A subsea arm's claw has two jaws that swing through 48° on 14 mm pins between cheeks 42.4 mm apart; 60 jaws are needed a year. From its pivot, closed, with x toward the fingertips and z away from the claw's axis at z −53 mm, each jaw is pulled by a 12 mm pin at (14, −41), on a link 16 mm wide with 21 mm eyes whose other pin, in a crosshead with eyes of 10 mm radius, is 26 mm behind and stays 16 mm from the claw's axis. Two flat fingers are held to its sides, on one of the two jaws over 17 mm spacers, by 10 mm shoulder screws with M8 ends at (87, −37) and (128, −37), and at x 61 it must clamp a 19 mm bar lying across the claw on its axis. The link pulls with up to 17 kN and, when the jaws open against an obstacle, pushes with up to 21 kN; the bar pushes back with 6.9 kN, and seawater reaches everything.

The jaw is a lever in the open sea that is knocked and heavily pinned, so it is 17-4PH, milled from solid, hardened, then honed in its bores. It is 42 mm wide and fills the cheeks with 0.2 mm to spare each side. Two bronze bushes in a 16 mm bore carry it on its pin.

A slot 16.4 mm wide lets in the link and leaves ears of 12.8 mm; 21 kN on the 12 mm pin presses them to about 74 MPa. The pin is a press fit, so only the link's bush turns. The slot's floor lies at z −25, so that the link passes its edge with 0.9 mm to spare where it comes closest, with the jaw about 18° open. A floor at z −26 would leave only 0.08 mm, less than milling scatters. A hollow of 40 mm radius behind clears the crosshead.

A groove of 9.5 mm radius, about 5 mm deep, seats the bar, so it does not roll out. Beyond it a flat face grips other things.

The screws' shoulders enter seats 6.5 mm deep in the jaw and take the shear, while the M8 threads only clamp. Those holes are placed within 0.02 mm, so any finger fits. Hardening shrinks the steel by 0.02 to 0.04 mm over the 41 mm between them, so they are finished after it, in one holding. Side recesses, 4 mm deep, save weight.

The model, in FreeCAD:

```python
"""Jaw. About its pivot, closed: X toward the fingers, Z outward. The cross groove takes a tool's T-handle."""

import math
import FreeCAD as App
import Part
from FreeCAD import Vector

TIGHT = 0.02  # a hole that holds a dowel is reamed this much under
LEAD_IN = 0.5
JAW_PIN = 14
JAW_W, JAW_BOSS, JAW_FACE, JAW_BACK, JAW_PAD, JAW_RECESS, JAW_SLOT_DEPTH = 42, 17, -48, -25, (76, 138), 4, 16  # the slot's floor clears the link by 0.9 with the jaw 18 degrees open
T_HANDLE, GROOVE_AT = 19, (61, -52.3)  # the bar of ISO 13628-8; the grooves clamp it 1.3 degrees before the jaws reach the end of their closing travel
JAW_EYE = (14, -41)
LINK_PIN = 12
JAW_SLOT = 16.4
EYE_R = 10
JAW_HOLLOW = (-37, -49, -40)  # clears the crosshead
FINGER_BOLTS = [(87, -37), (128, -37)]
FITTED_BOLT = (10, 8, 13)
BOLT_SEAT = 6.5
WAYS = {"+Y": Vector(0, 1, 0), "-Y": Vector(0, -1, 0)}


def belt(*wheels):
    """The outline of a belt led anticlockwise round wheels (x, y, r): r > 0 is a boss, r < 0 a hollow, 0 a sharp corner."""
    runs, edges = [], []
    for (x0, y0, r0), (x1, y1, r1) in zip(wheels, (*wheels[1:], wheels[0])):
        way = math.atan2(y1 - y0, x1 - x0) - math.asin((r1 - r0) / math.hypot(x1 - x0, y1 - y0))
        right = Vector(math.sin(way), -math.cos(way), 0)
        runs.append((Vector(x0, y0, 0) + right * r0, Vector(x1, y1, 0) + right * r1, right))
    for (start, end, right), (following, _, next_right), (x, y, r) in zip(runs, (*runs[1:], runs[0]), (*wheels[1:], wheels[0])):
        edges.append(Part.LineSegment(start, end).toShape())
        if (following - end).Length > 1e-6:
            middle = Vector(x, y, 0) + (right + next_right).normalize() * r
            edges.append(Part.Arc(end, middle, following).toShape())
    return Part.Face(Part.Wire(edges))


def outline(*corners):
    """A polygon of corners (x, y) or (x, y, fillet radius), anticlockwise."""
    wheels = []
    for before, corner, after in zip((corners[-1], *corners), corners, (*corners[1:], corners[0])):
        at, r = Vector(*corner[:2], 0), corner[2] if len(corner) > 2 else 0
        come, go = (at - Vector(*before[:2], 0)).normalize(), (Vector(*after[:2], 0) - at).normalize()
        centre = at + (go - come).normalize() * (r / math.sqrt((1 + come.dot(go)) / 2))
        wheels.append((centre.x, centre.y, math.copysign(r, come.cross(go).z)))
    return belt(*wheels)


def panel(x0, y0, x1, y1, r=0):
    return outline((x0, y0, r), (x1, y0, r), (x1, y1, r), (x0, y1, r))


def prism(sketch, axis, start, end):
    """Extrudes a sketch from start to end along an axis. The sketch lies in (x, z) for Y and (x, y) for Z."""
    along, turn = {"Y": (Vector(0, 1, 0), 90), "Z": (Vector(0, 0, 1), 0)}[axis]
    sketch.Placement = App.Placement(along * start, App.Rotation(Vector(1, 0, 0), turn))
    return sketch.extrude(along * (end - start))


def holes(part, points, way, *steps):
    """Holes at points of a face that looks this way; each step is (diameter, depth)."""
    for d, depth in steps:
        for p in points:
            part = part.cut(Part.makeCylinder(d / 2, depth, p, -WAYS[way]))
    return part


def seats(part, points, way, d, depth=None):
    """Holes for pins and bushes, with a lead-in; without a depth, only the lead-in."""
    if depth:
        part = holes(part, points, way, (d, depth))
    for p in points:
        part = part.cut(Part.makeCone(d / 2 + LEAD_IN, d / 2 - LEAD_IN, 2 * LEAD_IN, p, -WAYS[way]))
    return part


def on_y(points, y):
    return [Vector(x, y, z) for x, z in points]


half, end, (ex, ez), (gx, gz), lip = JAW_W / 2, JAW_PAD[1], JAW_EYE, GROOVE_AT, T_HANDLE / 2 + 1
jaw = prism(belt((0, 0, JAW_BOSS), JAW_HOLLOW, (ex, ez, EYE_R), (gx - lip, JAW_FACE + 3, 3), (gx, gz, -T_HANDLE / 2), (gx + lip, JAW_FACE + 3, 3), (end - 2, JAW_FACE + 2, 2), (end - 2, JAW_BACK - 2, 2)), "Y", -half, half)
for side in (-1, 1):
    jaw = jaw.cut(prism(outline((27, -40, 4.5), (78, -31, 4.5), (15, 5, 4.5)), "Y", side * half, side * (half - JAW_RECESS)))
jaw = jaw.cut(prism(panel(-40, -JAW_SLOT / 2, ex + 16, JAW_SLOT / 2, 5.5), "Z", -60, ez + JAW_SLOT_DEPTH))
jaw = seats(jaw, [Vector(0, half, 0)], "+Y", JAW_PIN + 2, JAW_W)
jaw = seats(jaw, [Vector(0, -half, 0)], "-Y", JAW_PIN + 2)
jaw = seats(jaw, on_y([JAW_EYE], half), "+Y", LINK_PIN - TIGHT, JAW_W)
jaw = holes(jaw, on_y(FINGER_BOLTS, half), "+Y", (FITTED_BOLT[1], JAW_W))
for way, side in (("+Y", 1), ("-Y", -1)):
    jaw = holes(jaw, on_y(FINGER_BOLTS, side * half), way, (FITTED_BOLT[0], BOLT_SEAT))

result = jaw.removeSplitter()
Part.show(result)
```
